A drone's camera is lowered 60 mm to work and drawn up to land. Design the fixed frame that guides its carriage.

Datum: the camera's centre when raised; x aft, z up.
- Carriage slider: 14 deep, 56 wide, 56 mm high, centred at x -56; its foot is at z 49 when raised. It needs a positive stop at both ends.
- Two guide rods of 6 mm at y ±21, and a 6 mm lead screw between them.
- Gearmotor on top, held by two 2.2 mm tapping screws at y ±13.5.
- The carriage's 64 mm disc, centred on x 0, sinks between whatever stands beside it.
- The frame stands on a 2 mm plate whose top is at z 67, by M3 screws at x ±48, y ±42. A slot in the plate, 64.4 mm wide about y 0 and open at its front edge, lets the frame reach down through it. Damper screws with 5.7 mm heads stand at x ±48, y ±52.
- About 4 kg hangs at x 0; the drive pushes with up to 160 N.
- 120 a year.

The 4 kg hangs 56 mm from the rods, so the frame must hold about 2.2 N m as well as the weight, and it must reach past the camera to stand firmly. One sintered PA12 piece does this without joints between rods, motor seat and feet.

The core is a channel, open toward the camera, with 3 mm walls and an 8 mm bar at each end. The bars' inner faces are 116 mm apart: 56 mm of slider plus 60 mm of travel, so they are the stops. Both rods sit in 6.1 mm bores and are bonded there. A 4 mm hole under each lets air and powder out.

Two cheeks, 2.4 mm thick and 34 mm high at the channel, run aft beside the camera. They stand 67 mm apart, which leaves the 64 mm disc 1.5 mm on each side. Each carries two feet, 6 mm thick, that stop at y ±46.5, clear of the damper screws. Two windows of 38 × 46 mm lighten the back.

CAD program (build123d, mm):

```python
"""Lift frame."""

import math
from build123d import *

SIDES = (-1, 1)  # left, right
FIT = 0.1  # the rods' bores are this much wider than the rods, for the glue
PLY = 3
CUT = Mode.SUBTRACT
CLEAR = {3: 3.4, 4: 4.5, 5: 5.5}  # clearance holes for metric screws
PILOT = 1.7  # hole for a 2.2 tapping screw
NOSE_DECK_Z = 250
DAMPER_H = 8
CAMERA_Z = 196
CAMERA_PLATE = 2
LIFT_STROKE = 60
LIFT_X = -56
LIFT_ROD_Y = 21
LIFT_ROD = 6
SLIDER = (14, 56, 56)
SLIDER_DROP = 16
LIFT_BAR = 8
LIFT_BACK = 3
LIFT_CHEEK, LIFT_EAR_T, LIFT_FEET = (33.5, 2.4, 34), 6, (96, 84)  # the cheeks' inner face, thickness and height; their four screws, one beside each damper
LEAD_SCREW = 6
GEARMOTOR_SCREWS = 27
GIMBAL_TOP = NOSE_DECK_Z + PLY + DAMPER_H - CAMERA_Z


def across(y):
    """The plane at that y, with x aft and its own y up."""
    return Plane.XZ.offset(-y)


def block(x0, x1, y0, y1, z0, z1, mode=Mode.ADD):
    """A block between its faces."""
    add(Solid.make_box(x1 - x0, y1 - y0, z1 - z0, Plane((x0, y0, z0))), mode=mode)


def rod(d, start, end, mode=Mode.ADD):
    """A round bar, or a bore, from one point to another."""
    way = Vector(end) - Vector(start)
    add(Solid.make_cylinder(d / 2, way.length, Plane(Vector(start), z_dir=way)), mode=mode)


def upright(d, low, high, mode=Mode.ADD, at=(0, 0)):
    """A round bar, or a bore, along z."""
    rod(d, (*at, low), (*at, high), mode)


def corners(length, width):
    return [(a * length / 2, b * width / 2) for a in SIDES for b in SIDES]


SLIDER_FOOT = GIMBAL_TOP - SLIDER_DROP
LIFT_LOW, LIFT_HIGH = SLIDER_FOOT - LIFT_STROKE, SLIDER_FOOT + SLIDER[2]  # the faces that stop the carriage

front, rear, half = LIFT_X - SLIDER[0] / 2 - 1, LIFT_X + SLIDER[0] / 2, SLIDER[1] / 2 + 1
low, high, seat = LIFT_LOW - LIFT_BAR, LIFT_HIGH + LIFT_BAR, GIMBAL_TOP + CAMERA_PLATE
(inner, thick, height), back, end = LIFT_CHEEK, front - LIFT_BACK, LIFT_FEET[0] / 2 + 5
with BuildPart() as frame:
    block(back, rear, -half - LIFT_BACK, half + LIFT_BACK, low, high)
    block(back, rear, -inner, inner, seat, seat + height)
    for s in SIDES:
        with BuildSketch(across(s * (inner + thick / 2))):
            Polygon((back, seat), (end, seat), (end, seat + LIFT_EAR_T + 2), (rear + 12, seat + height), (back, seat + height), align=None)
        extrude(amount=thick / 2, both=True)
    for x, y in corners(*LIFT_FEET):
        block(x - 5, x + 5, *sorted((math.copysign(inner, y), y + math.copysign(4.5, y))), seat, seat + LIFT_EAR_T)
        upright(CLEAR[3], seat, seat + LIFT_EAR_T, CUT, (x, y))
    block(front, rear + 5, -half, half, LIFT_LOW, LIFT_HIGH, CUT)
    for z in (LIFT_LOW + 8, LIFT_HIGH - 54):
        block(back, front, -19, 19, z, z + 46, CUT)
    for s in SIDES:
        upright(LIFT_ROD + FIT, low + 2, high, CUT, (LIFT_X, s * LIFT_ROD_Y))
        upright(4, low, low + 2, CUT, (LIFT_X, s * LIFT_ROD_Y))
        upright(PILOT, LIFT_HIGH, high, CUT, (LIFT_X, s * GEARMOTOR_SCREWS / 2))
    upright(LEAD_SCREW + 1, low, high, CUT, (LIFT_X, 0))

result = frame.part
```
